In a press clutch, an air-driven piston must turn with the hub yet slide along it. Six pins on a 320 mm circle link the two. Distances are from the hub's friction face.

- Hub: a blind bore of 40 mm, 50 mm deep, holds the pin for good.
- Piston: a 40 mm bore whose mouth lies 20.8 mm in front of the face and whose floor lies at 88 mm.
- The piston moves 0.8 mm toward the hub at every stroke. As linings wear it shifts up to 8 mm further toward the hub, or 8 mm away.
- Each pin passes on up to 19 kN sideways, with a blow at each start and stop.
- The piston may run 120 K hotter than the hub, and must not jam on the pins. Both are iron.
- It runs dry, in lining dust.
- 144 pins a year.

Heat sets the fit. At 160 mm radius, 120 K moves the piston's bores out by 160 x 11e-6 x 120 = 0.21 mm. The sliding part is therefore 39.5 mm in a 40 mm bore, which leaves 0.25 mm all round.

The other 50 mm is ground to 40.04 mm and pressed into the hub. The pin stands 78 mm out of the face. With the piston fully shifted toward the hub, its floor comes to 79.2 mm, so the pin never touches it.

With the load at the middle of the engaged length, about 49 mm out, 19 kN bends the pin with 0.93 kN m. On 39.5 mm that is about 154 N/mm², under repeated blows, so I choose 42CrMo4. The pin is turned from bar, induction hardened against dry wear, and ground. Chamfers of 2 mm lead both ends in.

A plain round pin would shut the air into the hub's blind bore. Once the pin is home, only the room round its chamfer is left, about 1/250 of the volume: up to 250 bar, which would push the pin back with some 30 kN. The pressed part therefore has a flat 0.5 mm deep along its whole 50 mm, by which the air escapes. It is milled before hardening, and set toward the hub's axis as the pin is pressed in, where the side load doesn't bear.

The part in FreeCAD (millimetres):

```python
"""Piston pin, along y. The hub's friction face lies at y = 1000, and the piston beyond it."""

import FreeCAD as App
import Part
from FreeCAD import Vector

PRESS_FIT = 0.04  # pins, H7/s6
CLUTCH_PLATE_Y = (982, 1000)
PISTON_PIN_PLAY = 0.5
PISTON_PIN_D = 40
PISTON_PIN_Y = (950, 1078)
PIN_CHAMFER = 2
VENT_FLAT = 0.5  # depth; lets the air out of the hub's blind bore


def boss(span, diameter):
    return Part.makeCylinder(diameter / 2, span[1] - span[0], Vector(0, span[0], 0), Vector(0, 1, 0))


diameter = PISTON_PIN_D
span = PISTON_PIN_Y
seat = (PISTON_PIN_Y[0], CLUTCH_PLATE_Y[1])
play = PISTON_PIN_PLAY

pin = boss(span, diameter - play).fuse(boss(seat, diameter + PRESS_FIT)).removeSplitter()
ends = [e for e in pin.Edges if min(abs(e.CenterOfMass.y - y) for y in span) < 1e-4]
pin = pin.makeChamfer(PIN_CHAMFER, ends)

# The flat runs along the whole seat; this side is set toward the hub's axis
flat_z = VENT_FLAT - (diameter + PRESS_FIT) / 2
pin = pin.cut(Part.makeBox(diameter, seat[1] - seat[0], diameter, Vector(-diameter / 2, seat[0], flat_z - diameter)))

result = pin
Part.show(result)
```
